We bolt four swivel castors under the deck of each chiller, and need a seat for each: 160 a year. The deck is 5 mm steel and is also the floor of a spill pan, so no castor bolt may pierce it.

The castor's centre is the datum. Its top plate is 114 × 102 mm and 4 mm thick, with four holes for M8 bolts, 92 mm apart lengthwise and 76 mm across. The castor is 148 mm tall, and its wheel trails by 45 mm. When the cabinet stands on its feet, the deck's underside is 160 mm above the floor and the wheels must clear the floor by 2 mm.

At one castor the nearest nut, 15 mm across its corners, hangs under the deck 75 mm along and 64 mm across from the centre.

As the cabinet rolls, two castors may carry all 480 kg, so 2.4 kN each.

Height gives the thickness: 160 − 148 − 2 = 10 mm. That also solves the leak. An M8 × 12 bolt passes the 4 mm castor plate and takes 8 mm of thread in the pad, so its tip stops 2 mm short of the deck.

The pad is mild steel plate, laser cut, tapped M8 in four places and welded under the deck. At 122 × 106 mm it supports the whole castor plate and spreads the wheel's load over the thin deck. Its edges are 61 and 53 mm from the centre, which clears the nearby nut by 6.5 mm one way and 3.5 mm the other.

The trailing wheel tips the plate with 2.4 × 45 = 108 N m. Over the narrow 76 mm spacing, shared by two bolts, that is 0.7 kN each, which more than six turns of M8 hold easily.

The threads are masked while the pad is powder coated with the frame.

CAD program (build123d, mm):

```python
"""Castor pad."""

from collections import namedtuple
from build123d import *

BOTH = (-1, 1)
Thread = namedtuple("Thread", "d pitch")
M8 = Thread(8, 1.25)
CASTOR_PLATE = (114, 102)
CASTOR_BOLTS = (92, 76)
CASTOR_PAD_T = 10


def grid(across, along, middle=(0, 0)):
    return [(middle[0] + i * across / 2, middle[1] + j * along / 2) for i in BOTH for j in BOTH]


def holes(d, spots, middle=(0, 0)):
    """Round holes in a sketch whose origin lies at middle."""
    with Locations(*[(u - middle[0], v - middle[1]) for u, v in spots]):
        Circle(d / 2, mode=Mode.SUBTRACT)


with BuildPart() as pad:
    with BuildSketch():
        RectangleRounded(CASTOR_PLATE[0] + 8, CASTOR_PLATE[1] + 4, 8)
        holes(M8.d, grid(*CASTOR_BOLTS))
    extrude(amount=CASTOR_PAD_T)

result = pad.part
```
